Design the floor under a survey drone's power electronics. It spans two upright plywood frames, each 3 mm thick, whose facing surfaces are 183 mm apart. Each frame has two slots right through it, 16.3 mm wide and 3.3 mm high, centred 24 mm either side of the centre line; the floor of the next bay uses the far half of each slot. Four M3 standoffs stand on top, 37 mm either side of the centre line and 65.5 and 151.5 mm behind the front frame's face, with their screws coming from below. They carry a circuit board and an avionics tray, together under 0.4 kg, at up to 3 g. The skins leave 130 mm of width, the air can be damp, and we need 150 a year.

The load is small: 0.4 × 9.81 × 3 = 12 N. What matters is tying the frames together and placing the posts at little weight. I use 3 mm birch plywood, which fits the slots and glues well to the frames. Laser cutting makes the outline and every hole in one go without a tool. Varnish keeps out damp, with the glue faces masked.

The plate is 96 × 183 mm. Its four tenons are 16 mm wide and project 1.4 mm, just short of the middle of each frame, so the next floor's tenons have their half of the slot. The standoff holes are 3.4 mm.

Two windows, 58 mm wide and 44 and 72 mm long, take out wood that carries little. The 16 mm strip left between them links the front pair of posts. Their 8 mm corner radii avoid sharp notches.

The model, in CadQuery:

```python
"""Power floor.

x runs across from the centre line, y aft from the drone's nose, z up from the floor's underside.
The front frame's face lies at y = 425.5.
"""

import cadquery as cq

PLY = 3
FRAME_Y = [109, 220, 424, 610, 706]
TENON, TENON_X = 16, 24
POWER_BOARD, POWER_BOARD_Y = (84, 96), 534
BOARD_INSET = 5


def panel(x, width, ys):
    """A rectangular piece of ply, centred on x and reaching between the two ys."""
    return (
        cq.Workplane("XY", origin=(x, sum(ys) / 2, 0))
        .rect(width, ys[1] - ys[0])
        .extrude(PLY)
    )


def deck(width, bay):
    """A deck between two frames; its tenons reach the middle of each."""
    front, rear = FRAME_Y[bay : bay + 2]
    body = panel(0, width, (front + PLY / 2, rear - PLY / 2))
    for x in (-TENON_X, TENON_X):
        body = body.union(panel(x, TENON, (front + 0.1, rear - 0.1)))
    return body


def board_holes(size, y, d):
    return (
        cq.Workplane("XY", origin=(0, y, 0))
        .rect(size[0] - 2 * BOARD_INSET, size[1] - 2 * BOARD_INSET, forConstruction=True)
        .vertices()
        .circle(d / 2)
        .extrude(PLY)
    )


plate = deck(96, 2).cut(board_holes(POWER_BOARD, POWER_BOARD_Y, 3.4))
for ys in ((438, 482), (498, 570)):
    plate = plate.cut(panel(0, 58, ys).edges("|Z").fillet(8))

result = plate
```
